Inside a gripper finger, a push rod carries the crank's force to a lever on the next phalanx. Please design that rod.

Take the finger's base axis as origin, y toward the knuckle at y 62, x toward the palm. With the finger straight:

- Crank pin, 2.5 mm, at (−7.57, −3.86); lever pin, 2.5 mm, at (−3.89, 58.11). Both turn in the rod.
- It runs in a slot 3.2 mm wide in the crank and a lane 3.4 mm wide in the phalanx. The lane's palm wall stands at x 3.2 from y 24.5 to 30; its back wall runs from x −7.5 at y 13.5 to x −8.4 at y 62.
- It must pass the crank's hub (radius 4.4 at the origin), 1.6 mm screws at (−6.2, 28) and (−7.2, 50.8), and the 4 mm knuckle axle.
- A return spring, 8 mm outside and 6.4 inside, lies round it on the line x −2.2. It must rest on the rod at y 31 and reaches up to y 49.

The rod moves toward the knuckle as the finger curls, by up to 7.8 mm. It carries 1050 N in compression, and the spring's force, which rises from 9.6 N to 22 N over that travel. We build 600 a year.

A straight rod between the pins would run into the screw at (−6.2, 28), so this one bows toward the palm. The bow costs bending, and that decides the material.

Above the spring's seat the stem narrows to 3.7 mm, and its middle lies 2.2 mm off the line of force. In 3 mm sheet that gives 1050 / 11.1 = 95 MPa, plus 1050 × 2.2 × 6 / (3 × 3.7²) = 337 MPa of bending. At the notches beside the spring's seat I estimate up to 690 MPa. I use wear steel sold hardened to 450 HB, laser-cut flat. The eyes are reamed with carbide to 2.53 mm.

The bow is 6.1 mm wide at its middle. Two shoulders at y 31 carry the spring, and the front one has a 1 mm root radius on the side in tension. The stem is 5 mm wide there, so it passes through the spring. A thickness of 3 mm leaves 0.1 mm a side in the crank's slot. Such sheet can come 0.2 mm over, which would jam there, so blanks that measure over 3.1 mm are ground to 3 mm.

CAD program (CadQuery, mm):

```python
"""Coupler. Bowed round the crank's hub, the phalanx's two screws and the knuckle axle; its shoulders carry the return spring."""

import math
import cadquery as cq


def polar(radius, angle, centre=(0, 0)):
    return centre[0] + radius * math.cos(math.radians(angle)), centre[1] + radius * math.sin(math.radians(angle))


RUNNING = 0.03
PROXIMAL = 62
LINK_PIN = 2.5
CRANK_R, CRANK_ANGLE, LEVER_R, LEVER_ANGLE = 8.5, 207, 5.5, 225  # angles in the proximal phalanx
CRANK_PIN, LEVER_PIN = polar(CRANK_R, CRANK_ANGLE), polar(LEVER_R, LEVER_ANGLE, (0, PROXIMAL))
COUPLER_T = 3
COUPLER_EYE = 2.6
SPRING_X = -2.2
SPRING_FROM = 31
SPRING_D = 8
COUPLER_FRONT = [(-5.1, -3.8), (-5.1, 1.2, 4), (-2, 5.8, 6), (2.4, 19, 12), (2.4, 27.5, 8)]
COUPLER_STEM = [(0.1, SPRING_FROM, 1), (-0.7, 36, 10), (-0.7, 50, 3), (-2.5, 53.5, 3), (-2.5, 58), (-6.3, 58), (-6.3, 54.2, 6),
                (-4.4, 49.6, 6), (-4.4, 44, 10), (-4.9, 40, 10), (-4.9, SPRING_FROM)]
COUPLER_BACK = [(-3.7, 29.2, 1.2), (-3.7, 22.5, 8), (-5.9, 16, 8), (-5.85, 9.5, 10), (-7, 5.3, 10), (-10, -3.3)]


def rounded(*corners):
    """An outline through corners (x, y) or (x, y, radius)."""
    points = [corner[:2] for corner in corners]
    outline = cq.Sketch().polygon(points + points[:1])
    for x, y, *radius in corners:
        if radius:
            outline = outline.reset().vertices(cq.selectors.NearestToPointSelector((x, y, 0))).fillet(radius[0])
    return outline.reset()


left, right = SPRING_X - SPRING_D / 2, SPRING_X + SPRING_D / 2
outline = rounded(*COUPLER_FRONT, (right, SPRING_FROM), *COUPLER_STEM, (left, SPRING_FROM), (left, SPRING_FROM - 1.7), *COUPLER_BACK)
coupler = (
    cq.Workplane("XY")
    .placeSketch(outline)
    .extrude(COUPLER_T)
    .pushPoints([CRANK_PIN, LEVER_PIN])
    .circle(COUPLER_EYE)
    .extrude(COUPLER_T)
    .faces(">Z")
    .workplane(origin=(0, 0, COUPLER_T))
    .pushPoints([CRANK_PIN, LEVER_PIN])
    .hole(LINK_PIN + RUNNING)
)

result = coupler
```
